Four of these brackets hang a dust collector's round housing between two stands, so we need 8,000 a year. Each one bridges from the housing, an upright cylinder of 250 mm outside radius, to a vertical steel plate 220 mm wide and 70 mm high whose near face is 331 mm from the cylinder's axis. Two M8 bolts, level with each other and 120 mm apart about the middle, come through the plate from outside, where the only spanner access is; about 80 kg hangs in all, and if two brackets take everything, each carries 400 N.

The bracket has to span the gap between a curved wall and a flat plate, and hold nuts nobody can reach. A U bent from 3 mm S235 does both. Its 160 × 70 mm web lies flat on the plate, and its two legs stand on the cylinder.

The legs are 93 mm deep: 331 mm less the 238 mm at which the cylinder lies under their inner edges. Welds close the small wedge left by the curve.

Standing edgewise, the legs are stiff against the weight. 400 N × 93 mm over 2 × 3 × 70²/6 = 4,900 mm³ is 7.6 MPa. The web has two 10.5 mm holes, which centre the collars of M8 weld nuts, so the bolts go in from outside alone. Laser cutting and two bends need no special tool.

CAD program (FreeCAD, mm):

```python
"""Hanger, drawn lying down: the web's face that bears on the plate is on z = 0, y is up in use, and the cylinder's axis runs along y at z = -331."""

import math
import FreeCAD as App
import Part
from FreeCAD import Vector

BASE_W = 772
RAIL_W = 70
RAIL_Y = (BASE_W - RAIL_W) / 2
LEG_D = 32
HEAD_PLATE = (220, 70, 4)
HANGER_W, HANGER_H, HANGER_T, HANGER_PITCH = 160, 70, 3, 120
HANGER_HOLES = [(s * HANGER_PITCH / 2, 0) for s in (-1, 1)]
HANGER_Y = RAIL_Y - LEG_D / 2 - HEAD_PLATE[2]
BARREL_R = 250
WELD_HOLE = {5: 7, 6: 8, 8: 10.5}


def leg_of(hypotenuse, other):
    return math.sqrt(hypotenuse**2 - other**2)


def rounded_block(w, h, deep, r):
    """A block below z = 0, whose two upper edges along y have the radius r."""
    block = Part.makeBox(w, h, deep, Vector(-w / 2, -h / 2, -deep))
    edges = [
        e for e in block.Edges
        if abs(e.CenterOfMass.z) < 1e-6 and abs(abs(e.CenterOfMass.x) - w / 2) < 1e-6
    ]
    return block.makeFillet(r, edges)


def channel(w, h, deep, t):
    """A U bent with an inside radius of t: the outside of its web lies on z = 0, its legs point down."""
    inside = rounded_block(w - 2 * t, h + 2, deep, t).translated(Vector(0, 0, -t))
    return rounded_block(w, h, deep, 2 * t).cut(inside)


w = HANGER_W
h = HANGER_H
t = HANGER_T
out = HANGER_Y
holes = HANGER_HOLES
hole_d = WELD_HOLE[8]

bracket = channel(w, h, out - leg_of(BARREL_R, w / 2 - t), t)
for x, y in holes:
    bracket = bracket.cut(Part.makeCylinder(hole_d / 2, 3 * t, Vector(x, y, -2 * t)))

result = bracket
Part.show(result)
```
